- Forms one long side of a rectangular frame that turns work over under a welding torch.
- The frame measures 1310 x 640 mm outside. Its short sides are steel, 70 mm wide and 70 high, cut at 45° at the corners, and carry the frame at their middles.
- Work and fixture: 200 kg, with the centre of mass up to 150 mm off the frame's long middle line. One long side then carries about 1530 N, at worst at mid-span.
- Sag between its ends under that load: below 0.5 mm, in any position of the turn.
- Fixtures are clamped or welded on anywhere; welding current flows through it. A clamped fixture has an earth strap, bolted to the steel pad under the middle of either short side.
- 120 a year.

As the frame turns, the load comes from every side, so I want a section that is equally stiff both ways and resists twist. Square steel tube does that, and its flat faces suit clamps. S235 welds easily to the short sides and to fixtures.

The neighbours set 70 x 70 mm outside, so the wall is what I choose. With 4 mm the tube has 720,000 mm⁴, its rounded corners counted. On the 1240 mm between the short sides' middles, 1530 N at mid-span bends it by 0.40 mm, with about 23 MPa.

It is sawn to 1310 mm on the long side and mitred at both ends, so the corners close without caps. Welding then seals the tube, and hot air must get out: a 7 mm vent is drilled underneath, 120 mm from one end, where the bending is low. It is painted with the frame. Paint insulates, so a clamped fixture relies on its earth strap for the welding current, and where one is welded on, the paint is ground off first.

CAD program (CadQuery, mm):

```python
"""Frame side."""

import cadquery as cq

FRAME_L = 1310
TUBE = 70
TUBE_WALL = 4
TUBE_R = 8


def square_tube(length, size, wall, radius):
    outer = cq.Workplane("XY").box(length, size, size).edges("|X").fillet(radius)
    bore = cq.Workplane("XY").box(length, size - 2 * wall, size - 2 * wall).edges("|X").fillet(radius - wall)
    return outer.cut(bore)


length = FRAME_L

# The tube is a little over length; the mitres bring it to size
mitres = (
    cq.Workplane("XY")
    .polyline([
        (-length / 2 - 1, -TUBE / 2 - 1),
        (length / 2 + 1, -TUBE / 2 - 1),
        (length / 2 - TUBE - 1, TUBE / 2 + 1),
        (TUBE + 1 - length / 2, TUBE / 2 + 1),
    ])
    .close()
    .extrude(TUBE, both=True)
)
hole = (
    cq.Workplane("XY", origin=(length / 2 - 120, 0, -TUBE / 2))
    .circle(7 / 2)
    .extrude(TUBE_WALL)
)

result = square_tube(length + 2, TUBE, TUBE_WALL, TUBE_R).intersect(mitres).cut(hole)
```
